On a tap for organic solvents, a nut pulls a tapered plug into its glass barrel through an O-ring, and this part passes the 45 N pull from the ring to the glass while keeping the plug's rotation away from the nut. The plug's tail is 8 mm in diameter with a flat 3 mm from its axis, and reaches 11.65 mm past the barrel's end face; the squeezed ring, 8 mm inside and 12 mm outside, takes 1.65 mm of that and the nut 7 mm. The barrel's polished face is flat from 9.6 to about 14.2 mm in diameter. It slides there dry at every turn; 3,000 a year.

To shield the nut, the washer must turn with the plug and slide on the glass. Its hole is therefore D-shaped: 8.3 mm round with a flat 3.15 mm from the axis, 0.15 mm clear of the tail's round and of its flat. The inside corners have a 1.1 mm radius, which a small cutter can mill.

PTFE slides dry on polished glass and stands the solvents. With friction at 0.1 the drag is 45 × 0.1 × 6 = 27 N·mm, which the flat takes.

The outside is 14.5 mm, enough to cover the barrel's flat face; the pressure there is 45 / 86 mm² = 0.5 MPa. At 3 mm thick, it brings the nut's outer end level with the end of the tail. The hole is chamfered 0.3 mm on the glass side. The disc is turned and parted from rod before the hole is milled.

The model, in FreeCAD:

```python
"""Washer."""

import math

import FreeCAD as App
import Part
from FreeCAD import Vector

EDGE = 0.3  # chamfer round the hole, on the glass side
THREAD_D = 8
FLAT_Z = 3  # keys the washer below the thread's root
WASHER_D, WASHER_T = 14.5, 3
WASHER_PLAY, KEY_R = 0.15, 1.1

washer = Part.makeCylinder(WASHER_D / 2, WASHER_T)

# The D-hole turns it with the plug, so the nut feels no drag
hole_r = THREAD_D / 2 + WASHER_PLAY
flat_x = FLAT_Z + WASHER_PLAY
# Centres of the corner rounds, tangent to the flat and the circle
key_x = flat_x - KEY_R
key_angle = math.acos(key_x / (hole_r - KEY_R))
key_y = (hole_r - KEY_R) * math.sin(key_angle)

arc_x = hole_r * math.cos(key_angle)
arc_y = hole_r * math.sin(key_angle)
mid_x = key_x + KEY_R * math.cos(key_angle / 2)
mid_y = key_y + KEY_R * math.sin(key_angle / 2)

profile = [
    Part.LineSegment(Vector(flat_x, -key_y, 0), Vector(flat_x, key_y, 0)),
    Part.Arc(Vector(flat_x, key_y, 0), Vector(mid_x, mid_y, 0), Vector(arc_x, arc_y, 0)),
    Part.Arc(Vector(arc_x, arc_y, 0), Vector(-hole_r, 0, 0), Vector(arc_x, -arc_y, 0)),
    Part.Arc(Vector(arc_x, -arc_y, 0), Vector(mid_x, -mid_y, 0), Vector(flat_x, -key_y, 0)),
]
hole = Part.Face(Part.Wire([c.toShape() for c in profile]))
washer = washer.cut(hole.extrude(Vector(0, 0, WASHER_T)))

# The hole's bottom rim
rim = [
    e for e in washer.Edges
    if e.BoundBox.ZMax < 0.01 and e.BoundBox.XMax < WASHER_D / 2 - EDGE
]
washer = washer.makeChamfer(EDGE, rim)

result = washer
Part.show(result)
```
